The car is steered by running its left and right wheels at different speeds, so its tyres have to grip in drive and also scrub sideways on classroom floors.
- The axle is 33.5 mm above the floor.
- The plastic rim has flanges of 52 mm diameter, 24.6 mm over their outer faces and about 1.4 mm thick. Between them are seats of 49 mm, with a lower well in the middle.
- The car's deck edge is 15 mm inboard of the wheel's middle plane.
- Each tyre carries 2.4 N and up to 0.08 N m.
- It goes on by hand, without glue, and is sold as a spare.
- Four to a car, 8,000 a year.

Natural rubber grips smooth floors and stretches easily, which suits a tyre that is fitted by hand. Each one is pressed from a weighed blank between side plates and four tread segments, then stripped off the core.

The outside radius is 33.5 mm, to match the axle's height. At 26 mm wide, it clears the deck by 2 mm.

With only 2.4 N on it, a solid ring would hardly give. The tyre is therefore hollow toward the rim, with 2 mm of rubber under the tread at the middle.

The inner lip of each bead is moulded 2.5% smaller than the rim's seat, so the beads hold by their own tension, and the flanges keep them in place sideways. To pass a flange, a bead stretches by about 9%.

The tread has four rows of 24 blocks, 0.6 mm high. The two inner rows are slanted.

The part in build123d (millimetres):

```python
"""Tyre."""

import math
from build123d import *

PLY = 3
GROUND_CLEARANCE = 18.5
LOWER_TOP = GROUND_CLEARANCE + PLY
AXLE_Z = LOWER_TOP + 12
PRESS = 0.08
TYRE_R = AXLE_Z
TYRE_W = 26
TREAD_DEPTH = 0.6
TREAD_COUNT = 24
BEAD_STRETCH = 0.025
RIM_R = 26
RIM_W = 24.6
SEAT_R = 24.5
ROOT_BLEND = 0.75


def mirrored(half):
    """A closed outline from its half on one side of the first axis."""
    return half + [(a, -b) for a, b in reversed(half) if b]


def corners_at(sketch, *spots):
    return [v for v in sketch.vertices() if any(math.dist((v.X, v.Y), spot) < 1e-3 for spot in spots)]


def tyre_blank(lift):
    """The solid ring out to the tread, which stands lift above the carcass."""
    r, side, edge = TYRE_R - TREAD_DEPTH + lift, TYRE_W / 2, RIM_W / 2
    heel, toe = SEAT_R - PRESS / 2, SEAT_R * (1 - BEAD_STRETCH)
    with BuildPart() as ring:
        with BuildSketch(Plane.XZ) as section:
            with BuildLine():
                crown = CenterArc((0, 0), r, -16.5, 33)
                for way, end in ((-1, 0), (1, 1)):
                    shoulder = TangentArc(crown @ end, (28.4 + lift, way * side), tangent=(crown % end) * way)
                    Polyline(shoulder @ 1, (27.2, way * side), (RIM_R, way * edge), (RIM_R, way * (edge - 1.3)), (heel, way * (edge - 1.5)),
                             (heel, way * (edge - 3)), (toe, way * (edge - 3.3)), (toe, 0))
            make_face()
            fillet(corners_at(section, *mirrored([(heel, edge - 1.5)])), ROOT_BLEND)
        revolve(axis=Axis.Z)
    return ring.part


TYRE_HOLLOW = [(SEAT_R - 1, 8.2), (28.3, 9.8), (30, 7.6), (30.9, 0)]

carcass, tread = tyre_blank(0), tyre_blank(TREAD_DEPTH)
with BuildPart() as blocks:
    with BuildSketch(Plane.YZ.offset(27.5)):
        Polygon((-1.2, 0.8), (4.4, 0.8), (1.2, 6.2), (-4.4, 6.2), align=None)
        Polygon((-5.6, 7.8), (0.2, 7.8), (0.2, 12.2), (-5.6, 12.2), align=None)
        mirror(about=Plane.XZ)
    extrude(amount=7)
    add(tread, mode=Mode.INTERSECT)
with BuildPart() as tyre:
    add(carcass)
    with PolarLocations(0, TREAD_COUNT):
        add(blocks.part)
    with BuildSketch(Plane.XZ):
        Polygon(*reversed(mirrored(TYRE_HOLLOW)), align=None)
    revolve(axis=Axis.Z, mode=Mode.SUBTRACT)

result = tyre.part
```
